- One a year: top plate of an eight-legged robot's body. It ties eight servos together and carries battery, supply board and deck.
- Datum: body centre on the servos' top faces; +y rear, z up.
- Servo threads M2, for 6 mm screws: x ±13.2, y ±57 ± 8.35; x ±14, y ±30.5 ± 8.35. Half of 1.4 N m per servo.
- Legs turn within 12 mm of (±13.2, ±82) and (±39, ±30.5); rear hips reach z 8.3.
- The deck rests on 35 mm M3 posts, which stand on this plate at (±21, 58) and (±21, −65).
- Battery 75 × 34 × 25 mm, each ±2, 140 g. Its 2 mm cushion bears at y −8.5. It leaves rearward without tools; a 12 mm strap runs lengthwise round it.
- Board 45 mm square at (0, −36.5), holes on a 38 mm square.
- Two 4.4 mm leads cross the −x edge at y −16 and −24, z 31.9. One makes a loop at the +x edge, to be tied at y −3, z 29.9.
- Two leg leads, ribbons 6 × 1.4 mm on edge, run rearward along each side of the pack at x ±22, z 10 to 23. The computer's leads cross the +x edge between y −12 and −28, above z 24.

Servos, pack, board and leads all meet here, so one print carries their seats. It is carbon-fibre-filled PLA, printed flat with its walls up and support in the strap slots.

The plate is 53 × 139 × 4 mm, which with the 35 mm posts sets the deck's height. Rails 5 mm high put the pack's underside at z 9, 0.7 mm above the rear hips, so it slides straight out. Guides 37 mm apart leave 0.5 mm either side of the widest pack. A 24 mm wide bulkhead stops it, with a 14 × 2.5 mm strap slot below and above.

Side walls end 0.4 mm under the deck and drop to 6 mm sills where full height isn't needed. Two open 4.8 mm notches take the supply leads, so the board goes in with its leads soldered on. A pillar with a 3.2 × 2 mm eye holds the loop's tie.

Four bosses lift the board 3 mm, above the servo screws. Those heads are counterbored, and the post screws are countersunk from below, flush with the servo faces.

The part in build123d (millimetres):

```python
"""Upper frame."""

from functools import cache
from build123d import *

SERVO_HEIGHT = 38.3
SERVO_FACE = SERVO_HEIGHT / 2
TAIL_PATTERN = 25
PATTERN_R = 8.35  # Lynxmotion SES pattern: four holes on a 16.7 circle
SCREW_CLEAR = 2.4
SCREW_BORE = 4.4
CASE_SEAT = 21.1
TIE_EYE = (3.2, 2)
M3_CLEAR = 3.4
M3_SINK = 6.9
END_AXIS, SIDE_AXIS = (13.2, 82), (39, 30.5)
FRAME_THICK, FRAME_HALF, FRAME_CORNER = 4, (26.5, 69.5), 4
FRAME_TOP = SERVO_FACE + FRAME_THICK
POST_AT = (21, 61.5)
POST_HEIGHT = 35
SIDE_WALL, SIDE_WALL_SPAN, SIDE_SILL = 2.5, (-65, 40), 6
SIDE_WINDOWS = {-1: -7, 1: -33}  # where the left and the right wall drop to their sills
LEAD_D, LEAD_NOTCH, LEAD_Y, LEAD_Z = 4.4, 4.8, (-16, -24), 51
PILLAR_Y, PILLAR_WIDTH, TURN_Z = -3, 10, 49  # the red lead's turn is tied to this pillar of the right wall
WALL_X = FRAME_HALF[0] - SIDE_WALL / 2
DECK_Y = -3.5
HUB_Y = -36.5
HUB_HOLE = 19
HUB_BOSS = 3
BATTERY_SIZE = (34, 75, 25)
BATTERY_FRONT = -6.5
BULKHEAD = (24, 3.5)
BATTERY_PAD = 2
RAIL, RAIL_X, RAIL_LEAD = (3.5, 5), 8.75, 2  # high enough for the pack to slide out over the rear hips
GUIDE, GUIDE_GAP, GUIDE_END = (1.6, 19), 37, 36
STRAP_SLOT = (14, 2.5)
BULKHEAD_FACE = BATTERY_FRONT - BATTERY_PAD
UP = (Align.CENTER, Align.CENTER, Align.MIN)
CORNERS = [(-1, -1), (1, -1), (-1, 1), (1, 1)]
END_TAILS = [(i * END_AXIS[0], j * (END_AXIS[1] - TAIL_PATTERN)) for i, j in CORNERS]
SIDE_TAILS = [(i * (SIDE_AXIS[0] - TAIL_PATTERN), j * SIDE_AXIS[1]) for i, j in CORNERS]
FRAME_SCREWS = [(x, y + k * PATTERN_R) for x, y in END_TAILS + SIDE_TAILS for k in (-1, 1)]
POSTS = [(i * POST_AT[0], DECK_Y + j * POST_AT[1]) for i, j in CORNERS]
HUB_SCREWS = [(i * HUB_HOLE, HUB_Y + j * HUB_HOLE) for i, j in CORNERS]


@cache
def make_upper_frame():
    """The plate over the swing servos, its inner face at z = 0, with the walls of the battery bay."""
    wall_height = POST_HEIGHT - 0.4
    with BuildPart() as frame:
        with BuildSketch():
            RectangleRounded(2 * FRAME_HALF[0], 2 * FRAME_HALF[1], FRAME_CORNER)
        extrude(amount=FRAME_THICK)
        with BuildSketch(Plane.XY.offset(FRAME_THICK)):
            with Locations((0, sum(SIDE_WALL_SPAN) / 2)), GridLocations(2 * WALL_X, 0, 2, 1):
                Rectangle(SIDE_WALL, SIDE_WALL_SPAN[1] - SIDE_WALL_SPAN[0])
        extrude(amount=wall_height)
        for side, start in SIDE_WINDOWS.items():
            with BuildSketch(Plane.YZ.offset(side * WALL_X)):
                with Locations((start, FRAME_THICK + SIDE_SILL)):
                    RectangleRounded(2 * FRAME_HALF[1], 2 * POST_HEIGHT, FRAME_CORNER, align=Align.MIN)
            extrude(amount=SIDE_WALL, both=True, mode=Mode.SUBTRACT)
        # Notches into which the supply leads are laid; the deck closes them
        with BuildSketch(Plane.YZ.offset(-WALL_X)):
            with Locations(*[(y, LEAD_Z - SERVO_FACE - LEAD_NOTCH / 2) for y in LEAD_Y]):
                SlotOverall(POST_HEIGHT, LEAD_NOTCH, rotation=90, align=(Align.MIN, Align.CENTER))
        extrude(amount=SIDE_WALL, both=True, mode=Mode.SUBTRACT)
        # A pillar on the right sill, with an eye for the tie that holds the red lead's turn clear of deck and pack
        with BuildSketch(Plane.YZ.offset(WALL_X)):
            with Locations((PILLAR_Y, FRAME_THICK)):
                Rectangle(PILLAR_WIDTH, TURN_Z + LEAD_D / 2 - FRAME_TOP, align=(Align.CENTER, Align.MIN))
            with Locations((PILLAR_Y, TURN_Z - LEAD_D / 2 - SERVO_FACE)):
                Rectangle(*TIE_EYE, align=(Align.CENTER, Align.MAX), mode=Mode.SUBTRACT)
        extrude(amount=SIDE_WALL / 2, both=True)
        # The pack slides on two rails, between guides that keep the leg leads off it, up to a bulkhead that carries its strap
        with BuildSketch(Plane.YZ.offset(RAIL_X), Plane.YZ.offset(-RAIL_X)):
            with Locations((BULKHEAD_FACE, FRAME_THICK)):
                rail = Rectangle(FRAME_HALF[1] - BULKHEAD_FACE, RAIL[1], align=Align.MIN)
            chamfer(rail.vertices().group_by(Axis.X)[-1].sort_by(Axis.Y)[-1], RAIL_LEAD)
        extrude(amount=RAIL[0] / 2, both=True)
        with BuildSketch(Plane.XY.offset(FRAME_THICK)):
            with Locations((0, (BULKHEAD_FACE + GUIDE_END) / 2)), GridLocations(GUIDE_GAP + GUIDE[0], 0, 2, 1):
                SlotOverall(GUIDE_END - BULKHEAD_FACE, GUIDE[0], rotation=90)
        extrude(amount=GUIDE[1])
        with BuildSketch(Plane.XZ.offset(-BULKHEAD_FACE)):
            with Locations((0, FRAME_THICK)):
                Rectangle(BULKHEAD[0], wall_height, align=(Align.CENTER, Align.MIN))
            with Locations((0, FRAME_THICK + RAIL[1] + BATTERY_SIZE[2] / 2)), GridLocations(0, BATTERY_SIZE[2] + STRAP_SLOT[1], 1, 2):
                Rectangle(*STRAP_SLOT, mode=Mode.SUBTRACT)
        extrude(amount=BULKHEAD[1])
        # Bosses for the bus board
        with Locations(*[(x, y, FRAME_THICK) for x, y in HUB_SCREWS]):
            Cylinder(3, HUB_BOSS, align=UP)
        with Locations(*[(x, y, FRAME_THICK + HUB_BOSS) for x, y in HUB_SCREWS]):
            Hole(0.85, 6)
        with Locations(*[(x, y, FRAME_THICK) for x, y in FRAME_SCREWS]):
            CounterBoreHole(SCREW_CLEAR / 2, SCREW_BORE / 2, FRAME_TOP - CASE_SEAT, FRAME_THICK)
        with Locations(*[Pos(x, y, 0) * Rot(180, 0, 0) for x, y in POSTS]):
            CounterSinkHole(M3_CLEAR / 2, M3_SINK / 2, FRAME_THICK, 90)
    return frame.part


result = make_upper_frame()
```
